In a relay socket, 10 A at 250 V has to get from the lowest load terminal to a relay contact far inside. The conductor lies on the housing's floor, 5.0 mm of depth above it. Datum: the top corner of the terminal's face. The wire comes in at 35° downward and needs a seat 7.1 mm below the datum, square to the wire, from 7.1 to 13.5 mm along it; its spring needs a hold 4.9 mm from that seat, at 12.2 to 13.7 mm. Level and plumb, a bridge comb needs a 0.7 mm slot 17.45 mm down, 3.6 to 7.3 mm in. The contact's base is welded on 38.7 mm in and 15.8 mm up. An insulating rib 0.8 mm thick runs under the route: level, 19.2 mm down, to 20.4 mm in, then up at 45° to 41.2 mm in, then upright. The upright passage is 4.2 mm wide. At the clamp a rail 0.8 mm high lies on the floor, 3.7 to 4.3 mm below the datum, square to the wire, and ends 11.8 mm along it; a cheek of the cover leaves 4.2 mm of depth there. A wall has its face 10.4 mm in and reaches down to 13.9 mm below the datum. 500,000 a year.

Copper, stamped from 0.8 mm strip, bent and tinned, carries the current with little heat. The lead is 3.5 mm wide, which leaves about 0.35 mm on each side in the upright passage. It follows the rib: level, up at 45°, then upright, about 51 mm in all. That makes 0.0000172 x 51 / 2.8 = 0.31 mΩ, or 0.03 W at 10 A. The tightest section is a short neck by the clamp, 2.1 x 0.8 mm, at about 6 A/mm².

At the terminal a flange and a tab are bent up to face each other, so the spring's force closes within the bar. Below them a fork with flared prongs takes the comb. Left square, the tab's outer back edge runs up to 0.06 mm into the wall 10.4 mm in. So that edge has a 0.3 mm chamfer, coined before bending; it clears the wall by 0.1 mm, and the spring keeps its whole hold.

At the far end the strip is bent over into a level seat, 3.5 mm wide and 3.8 mm deep, for the weld. All three bends rise to the same side, for a simple progressive die.

The part in FreeCAD (millimetres):

```python
"""Bar of the relay's normally closed contact.

x runs out toward the wire's entry and z up; the brief's datum is CORNER, at x = 41.3, z = 41.7.
The housing's floor is at y = 2.5, and the bar rises from it toward -y.
"""

import FreeCAD as App
import Part
from FreeCAD import Vector
from math import cos, radians, sin, tan

WIDTH = 6.4
SKIN = 0.7
PLAY = 0.2
SEAM = 0.15
BACK = WIDTH / 2
FLOOR = BACK - SKIN
LEDGE = 22.9
CORNER, SLANT = (41.3, 41.7), 35


def polar(centre, radius, angle):
    return centre[0] + radius * cos(radians(angle)), centre[1] + radius * sin(radians(angle))


def uv(u, v, *radius):
    return (*polar(polar(CORNER, -u, SLANT), v, SLANT + 90), *radius)


def slanted(points):
    return [uv(*p) for p in points]


FUNNEL = 6.9
CLAMP_V = -7.1
RAIL_V, RAIL_T = -3.7, 0.6  # upper face and thickness of the rail on the floor; the plate's edge stays clear below it
CHAMBER_X = 30.9
TAB_U, TAB_V = (12.2, 13.7), -2.2
TAB_CHAMFER = 0.3  # on the tab's outer back edge, which would else run into the wall at CHAMBER_X
PIN_GAPS, FIRST_PIN = [3.78, 11.34, 5.04, 5.04], -12.5
PINS = [FIRST_PIN + sum(PIN_GAPS[:n]) for n in range(5)]
BAR_T, BAR_R, BAR_W, BAR_TOP, FLANGE_U, FLANGE_Y, TAB_Y = 0.8, 0.7, 3.5, 56, (FUNNEL + PLAY, 13.5), -1.5, -1.3
FLANGE_R, FLANGE_END_R = 0.5, 2
BEND_V = CLAMP_V + BAR_R
BAR_X = CHAMBER_X + 0.15
BAR_LOW = LEDGE + 0.1
BRIDGE_Z = 24.25
BRIDGE_SLOT = 0.7
BRIDGE_ROOT, BRIDGE_TIP, BRIDGE_LEAD = 34, 37.7, 0.6
CLIMBS = 20.35, 6.35  # the first is this lead's rise at 45 degrees; the second is not used here


def profile(points):
    """Face on the floor through points (x, z) or, for a rounded corner, (x, z, radius)."""
    corners = [Vector(x, FLOOR, z) for x, z, *_ in points]
    runs = []
    for n, (_, _, *radius) in enumerate(points):
        corner = corners[n]
        if not radius:
            runs.append([corner])
            continue
        r = radius[0]
        back = (corners[n - 1] - corner).normalize()
        ahead = (corners[(n + 1) % len(corners)] - corner).normalize()
        half = back.getAngle(ahead) / 2
        middle = corner + (back + ahead).normalize() * (r / sin(half) - r)
        runs.append([corner + back * (r / tan(half)), middle, corner + ahead * (r / tan(half))])
    edges = []
    for run, following in zip(runs, runs[1:] + runs[:1]):
        if len(run) == 3:
            edges.append(Part.Arc(*run).toShape())
        edges.append(Part.LineSegment(run[-1], following[0]).toShape())
    return Part.Face(Part.Wire(edges))


def bar_outline(lead):
    """Clamp plate and bridge fork of a terminal; the lead runs out from their inner edge and back."""
    (start, end), low, high = FLANGE_U, BRIDGE_Z - BRIDGE_SLOT / 2, BRIDGE_Z + BRIDGE_SLOT / 2
    top, mouth, flare = 2 * BRIDGE_Z - BAR_LOW, BRIDGE_TIP - BRIDGE_LEAD, BRIDGE_LEAD / 3
    fork = [(BRIDGE_TIP, BAR_LOW, 0.4), (BRIDGE_TIP, low - flare), (mouth, low), (BRIDGE_ROOT, low, 0.3),
            (BRIDGE_ROOT, high, 0.3), (mouth, high), (BRIDGE_TIP, high + flare), (BRIDGE_TIP, top, 0.4), (35.3, top, 0.4)]
    edge, root = RAIL_V - RAIL_T - SEAM, TAB_V - BAR_R
    plate = slanted([(end + 0.7, BEND_V + 0.35, 0.3), (end, BEND_V + 0.35, 0.3), (end, BEND_V), (start, BEND_V), (start, edge, 0.4),
                     (TAB_U[0], edge, 0.4), (TAB_U[0], root), (TAB_U[1], root), (TAB_U[1], root - 0.4, 0.3)])
    return fork + plate + [(BAR_X, 30.5, 0.4)] + lead


def output_outline():
    """The lead climbs at 45 degrees to its relay pin."""
    x, low, pin = BAR_X, BAR_LOW, PINS[2]
    left, right = pin - BAR_W / 2, pin + BAR_W / 2
    climb, mitre = CLIMBS[0], BAR_W * tan(radians(22.5))
    lead = [(x, low + BAR_W, 0.4), (left + climb + mitre, low + BAR_W, 1), (right, low + climb + mitre, 1),
            (right, BAR_TOP), (left, BAR_TOP), (left, low + climb, 1), (left + climb, low, 1)]
    return bar_outline(lead)


def cage():
    """The clamp flange and, facing it, the tab for the spring's foot."""
    clamp = [uv(FLANGE_U[1], BEND_V, FLANGE_END_R), uv(FLANGE_U[0], BEND_V, FLANGE_R)]
    tab = [uv(u, TAB_V - BAR_R, FLANGE_R) for u in TAB_U]
    return [(clamp, FLANGE_Y), (tab, TAB_Y)]


def output_flanges():
    """The cage, and the seat of the load contact."""
    return cage() + [([(PINS[2] + side * BAR_W / 2, BAR_TOP, FLANGE_R) for side in (1, -1)], TAB_Y)]


def make_flange(root, y):
    """Bend along the root and flange up to y, with its end corners rounded."""
    a, b = (Vector(x, FLOOR, z) for x, z, _ in root)
    out = (a - b).cross(Vector(0, 1, 0)).normalize()
    outer = BAR_R + BAR_T
    c = cos(radians(45))

    def at(across, depth):
        return b + out * across - Vector(0, depth, 0)

    section = Part.Wire([
        Part.Arc(at(0, 0), at(outer * c, outer - outer * c), at(outer, outer)).toShape(),
        Part.LineSegment(at(outer, outer), at(outer, FLOOR - y)).toShape(),
        Part.LineSegment(at(outer, FLOOR - y), at(BAR_R, FLOOR - y)).toShape(),
        Part.LineSegment(at(BAR_R, FLOOR - y), at(BAR_R, outer)).toShape(),
        Part.Arc(at(BAR_R, outer), at(BAR_R * c, outer - BAR_R * c), at(0, BAR_T)).toShape(),
        Part.LineSegment(at(0, BAR_T), at(0, 0)).toShape(),
    ])
    flange = Part.Face(section).extrude(a - b)
    for corner, (*_, radius) in zip((a, b), root):
        ends = [e for e in flange.Edges if abs(e.CenterOfMass.y - y) < 0.01 and abs(e.Length - BAR_T) < 0.001]
        nearest = min(ends, key=lambda e: (e.CenterOfMass - corner).Length)
        flange = flange.makeFillet(radius, [nearest])
    return flange


outline = output_outline()
flanges = output_flanges()

bar = profile(outline).extrude(Vector(0, -BAR_T, 0))
for root, y in flanges:
    bar = bar.fuse(make_flange(root, y)).removeSplitter()

# A wedge, oversize on its outer sides, cuts the tab's chamfer, which runs out in the bend
back, outer = TAB_U[1] + TAB_CHAMFER, TAB_V + BAR_T + TAB_CHAMFER
wedge = slanted([(back, outer), (back - 3 * TAB_CHAMFER, outer), (back, outer - 3 * TAB_CHAMFER)])
bar = bar.cut(profile(wedge).extrude(Vector(0, -WIDTH, 0)))

result = bar
Part.show(result)
```
